The front of a robot's lower body needs a removable cover that also carries its mains inlet and power controls. From the drive axle (x), centre plane (y) and floor (z): it laps over side walls whose outer faces are at y = ±129 and which end at x = 134, with M4 threads at x = 126.5, z = 65 and 190. Below, a ramp rises forward; its edge runs from x = 137, y = ±123, z = 34 to x = 168, y = ±47, z = 49, then straight across but for a 52 mm gap in the middle. A floor plate lies above at z = 209. The cover comes off forwards, with its leads still attached. It must take a C14 inlet (27.5 x 20 mm opening, flange 50 mm wide, M3 screws 40 mm apart), two 16 mm push switches, an 8 mm lamp and an M4 earth stud. It is handled often, indoors. Make 100 a year.

The ramp's edge gives the plan: a straight nose, two slanted facets and two short sides that lap over the walls. That is four bends in one strip of 1.9 mm 5052, laser-cut and powder-coated. A moulding would need a tool that 100 a year can't repay.

Each facet is 90 mm long, enough for the inlet's 50 mm flange, so the inlet goes high on the right one with both switches side by side below it. The lamp sits next to them on the nose, where it can be seen from ahead. The inlet's screws get clinched nuts, as a 1.9 mm sheet holds little thread. The earth stud is in the same sheet, so the cover is earthed even when it hangs loose by its leads. The top edge stops at z = 208.5, half a millimetre under the floor plate, and the lower edge climbs with the ramp.

The part in build123d (millimetres):

```python
"""Front cover."""

import math
from build123d import *

SHEET = 1.9
CLEAR = {2: 2.1, 2.5: 2.8, 3: 3.4, 4: 4.5, 5: 5.5}
CLINCH = {3: (4.2, 6.3, 1.5), 4: (5.4, 7.9, 2)}  # shank, body, height
BODY_TOP = 209
BODY_HALF = 129
COVER_X, COVER_CORNER_X, NOSE_X = 120, 137, 171
NOSE_HALF = 47
COVER_HALF = BODY_HALF + SHEET
PANEL_TOP = BODY_TOP - 0.5  # the cover passes under the floor plate
COVER_HEEL, COVER_CHIN, COVER_NOSE = 28, 34, 49  # the cover's lower edge rises with the ramp
COVER_SCREWS = [(126.5, 65), (126.5, 190)]  # x, z
NOSE_SLANT = math.degrees(math.atan2(NOSE_X - COVER_CORNER_X, COVER_HALF - NOSE_HALF))
INLET_AT, ON_AT, OFF_AT = (52, 170), (28, 143), (56, 143)  # along the right front facet, height
LAMP_AT = (-30, 150)  # on the nose
COVER_EARTH_AT = (-30, 190)
INLET_CUT, INLET_PITCH = (27.5, 20), 40  # IEC 60320 C14
PUSH_D = 16
LAMP_D = 8
DOWN = (Align.CENTER, Align.CENTER, Align.MAX)


def polar(r, angle):
    return r * math.cos(math.radians(angle)), r * math.sin(math.radians(angle))


def facing(point, angle):
    """An upright plane that looks along the compass angle: x to the right as seen from outside, y up."""
    return Plane(point, x_dir=polar(1, angle + 90), z_dir=polar(1, angle))


RIGHT_FACET = facing((COVER_CORNER_X, -COVER_HALF), -NOSE_SLANT)
LEFT_FACET = facing((NOSE_X, NOSE_HALF), NOSE_SLANT)
NOSE = facing((NOSE_X, 0), 0)


def bent(line, t):
    """Section of bent sheet: one face follows the line, the metal lies to its left."""
    points = [Vector(p) for p in line]
    ways = [(b - a).normalized() for a, b in zip(points, points[1:])]
    lefts = [Vector(-w.Y, w.X) for w in ways]
    mitres = [p + (a + b) * (t / (1 + a.dot(b))) for p, a, b in zip(points[1:], lefts, lefts[1:])]
    with BuildSketch() as section:
        Polygon(*points, points[-1] + lefts[-1] * t, *mitres[::-1], points[0] + lefts[0] * t, align=None)
        for p, q, a, b in zip(points[1:], mitres, ways, ways[1:]):
            outer, inner = (p, q) if a.cross(b).Z > 0 else (q, p)
            fillet(section.vertices().sort_by_distance(outer)[0], 2 * t)
            fillet(section.vertices().sort_by_distance(inner)[0], t)
    return section.sketch


def both_sides(half):
    """A whole outline from its left half."""
    return [*half, *[(x, -y) for x, y in half[::-1]]]


facet_l = math.hypot(NOSE_X - COVER_CORNER_X, COVER_HALF - NOSE_HALF)
corner, crease = (2 * SHEET * math.tan(math.radians(a / 2)) + 0.2 for a in (90 - NOSE_SLANT, NOSE_SLANT))
with BuildPart() as cover:
    plan = both_sides([(COVER_X, COVER_HALF), (COVER_CORNER_X, COVER_HALF), (NOSE_X, NOSE_HALF)])[::-1]
    extrude(Plane.XY.offset(COVER_CHIN) * bent(plan, SHEET), PANEL_TOP - COVER_CHIN)
    for plane, start, way in ((RIGHT_FACET, 0, 1), (LEFT_FACET, facet_l, -1)):  # the lower edge climbs to the nose
        with BuildSketch(plane):
            Polygon(*[(start + way * s, z) for s, z in ((corner, COVER_CHIN), (facet_l + 5, COVER_CHIN), (facet_l + 5, COVER_NOSE), (facet_l - crease, COVER_NOSE))][::way], align=None)
        extrude(amount=3 * SHEET, both=True, mode=Mode.SUBTRACT)
    with Locations((NOSE_X, 0, COVER_NOSE)):
        Box(10, 2 * NOSE_HALF - 2, 30, align=DOWN, mode=Mode.SUBTRACT)
    with BuildSketch(Plane.XZ.offset(BODY_HALF), Plane.XZ.offset(-COVER_HALF)):
        Polygon((COVER_X, COVER_HEEL), (COVER_CORNER_X - corner, COVER_CHIN), (COVER_X, COVER_CHIN), align=None)
    extrude(amount=SHEET)
    with BuildSketch(Plane.XZ):
        with Locations(*COVER_SCREWS):
            Circle(CLEAR[4] / 2)
    extrude(amount=COVER_HALF, both=True, mode=Mode.SUBTRACT)
    with BuildSketch(RIGHT_FACET):
        with Locations(INLET_AT):
            RectangleRounded(*INLET_CUT, 2)
            with GridLocations(INLET_PITCH, 0, 2, 1):
                Circle(CLINCH[3][0] / 2)
        with Locations(ON_AT, OFF_AT):
            Circle(PUSH_D / 2 + 0.1)
    extrude(amount=-SHEET, mode=Mode.SUBTRACT)
    with Locations(NOSE.location * Location(LAMP_AT)):
        Hole(LAMP_D / 2 + 0.1, SHEET)
    with Locations(NOSE.location * Location(COVER_EARTH_AT)):
        Hole(2, SHEET)

result = cover.part
```
